A cold-cathode gauge strikes slowly at low pressure unless some sharp live edge sits close to its earthed cathode. This part provides that edge on both sides. It is fixed inside the anode ring (bore 21.6 mm, 6.5 mm wide), at the top of the bore, and shares the ring's 3.3 kV. The ring's centre is the datum. The cathode's two flat arms face the ring's sides, their inner faces about 6.4 mm from its middle plane at this height, and the gap to them should be 0.8 to 1.2 mm. The pointed end of the conductor, a tongue 1.25 mm thick along the ring's axis and 2.3 mm wide across it, comes down through the top of the ring and must pass. The part works in high vacuum, and 1,500 are made a year.

Two points about 1 mm from the cathode must hold their place, so I cut the strip from 0.3 mm stainless sheet, which is stiff enough to weld and handle. It is laser cut and formed over a mandrel.

The flat middle is 5.5 mm wide and lies as a chord in the ring's bore, touching along its two long edges, where it can be welded. It is 6.6 mm long, just over the ring's width, so the bends start clear of the ring. A slot of 3.2 x 1.4 mm lets the conductor's tongue through.

Each end bends 20° toward the ring's centre and narrows to 0.2 mm. The tips reach 5.4 mm from the middle, which leaves the 1 mm gap. Sheet this thick makes a blunt edge, so one pass of a grinder from below thins both points to 0.1 mm.

CAD program (CadQuery, mm):

```python
"""Ignition strip. The origin is the middle of the flat's underside, 10.14 above the ring's centre; X runs along the ring's axis, Z up."""

from math import cos, radians, sin
import cadquery as cq

KEYWAY_L = 3.2
STRIP_T, STRIP_EDGE = 0.3, 0.1
STRIP_W, STRIP_FLAT, STRIP_R, STRIP_SLOT = 5.5, 6.6, 0.6, 1.4
STRIP_ARM, STRIP_POINT, STRIP_ANGLE = 1.9, 0.2, 20  # points 1 from the cathode
STRIP_DROP = STRIP_R + STRIP_ARM * sin(radians(STRIP_ANGLE)) - (STRIP_R + STRIP_T - STRIP_EDGE) * cos(radians(STRIP_ANGLE))

flat = (
    cq.Workplane("XY")
    .rect(STRIP_FLAT, STRIP_W)
    .extrude(STRIP_T)
    .faces(">Z")
    .workplane()
    .slot2D(KEYWAY_L, STRIP_SLOT, 90)
    .cutThruAll()
)

bend = (
    cq.Workplane("YZ", origin=(STRIP_FLAT / 2, 0, 0))
    .moveTo(0, STRIP_T / 2)
    .rect(STRIP_W, STRIP_T)
    .revolve(STRIP_ANGLE, (0, -STRIP_R, 0), (1, -STRIP_R, 0))
)

s, c = sin(radians(STRIP_ANGLE)), cos(radians(STRIP_ANGLE))
arm_plane = cq.Plane(
    origin=(STRIP_FLAT / 2 + STRIP_R * s, 0, -STRIP_R + STRIP_R * c),
    xDir=(c, 0, -s),
    normal=(s, 0, c),
)
arm = (
    cq.Workplane(arm_plane)
    .polyline([(0, -STRIP_W / 2), (STRIP_ARM, -STRIP_POINT / 2), (STRIP_ARM, STRIP_POINT / 2), (0, STRIP_W / 2)])
    .close()
    .extrude(STRIP_T)
)

side = bend.union(arm)
below = (
    cq.Workplane("XY", origin=(0, 0, -STRIP_DROP))
    .rect(3 * STRIP_FLAT, 2 * STRIP_W)
    .extrude(-STRIP_ARM)
)
strip = flat.union(side).union(side.mirror("YZ")).cut(below)

result = strip
```
